- The sliding member of a calf rail; it carries the ankle hub and sets the lower leg's length.
- Datum: the knee axis. The hub axis must be adjustable from 270 to 410 mm away.
- Hub: a 16.1 mm socket whose floor is 12 mm and whose rim is 28 mm from the hub axis. An M4 set screw enters it from the side, 20 mm from the hub axis, and must lock the slider against pulling and turning.
- Collar on the outer rail: 16.2 mm bore, from 192 to 222 mm from the datum.
- A guide plug with a 12 mm long head goes on the inner end, its spigot made to suit. At full length it stops against the collar's inner end. At the short end it stops on a pin whose near side is 40 mm from the datum.
- Bending: up to 43 N m at the hub's rim.
- Slides by hand, dry. 1,600 a year.

At 410 mm the slider has to reach from the socket's floor back to the collar's inner end: 410 - 12 - 192 = 206 mm. At 270 mm its end then lies 52 mm from the knee, and the plug's 12 mm head just meets the pin. One length serves both stops.

The bores call for 16 mm outside. A 2 mm wall gives a section modulus of 275 mm³, so 43 N m makes 156 MPa. 6061-T6 bears about 240, which is why I don't use a softer alloy. Stock tube, sawn square, needs no turning.

The only feature is a 4.3 mm hole through one wall, 8 mm from the hub end. The M4 set screw enters it and locks the slider by shape, not by friction alone. It lies inside the socket, away from the highest bending. Anodising protects the sliding surface.

The part in CadQuery (millimetres):

```python
"""Calf slider. Its hub end lies on z = 0."""

import cadquery as cq

COLLAR_GUIDE = 30
CALF_RANGE = (270, 410)
RAIL_WALL = 2
CALF_MOUTH = 222
SLIDER_D = 16
SLIDER_HOLE = 4.3
HUB_SOCKET = 12
SLIDER_L = CALF_RANGE[1] - CALF_MOUTH + COLLAR_GUIDE - HUB_SOCKET
INDEX_R = 20


def tube(outside, wall, length):
    return (
        cq.Workplane("XY")
        .circle(outside / 2)
        .circle(outside / 2 - wall)
        .extrude(length)
    )


def bored(d, depth):
    """A flat-bottomed hole through the +x wall."""
    return (
        cq.Workplane("YZ", origin=(SLIDER_D / 2 - depth, 0, INDEX_R - HUB_SOCKET))
        .circle(d / 2)
        .extrude(depth)
    )


slider = tube(SLIDER_D, RAIL_WALL, SLIDER_L).cut(bored(SLIDER_HOLE, SLIDER_D / 2))

result = slider
```
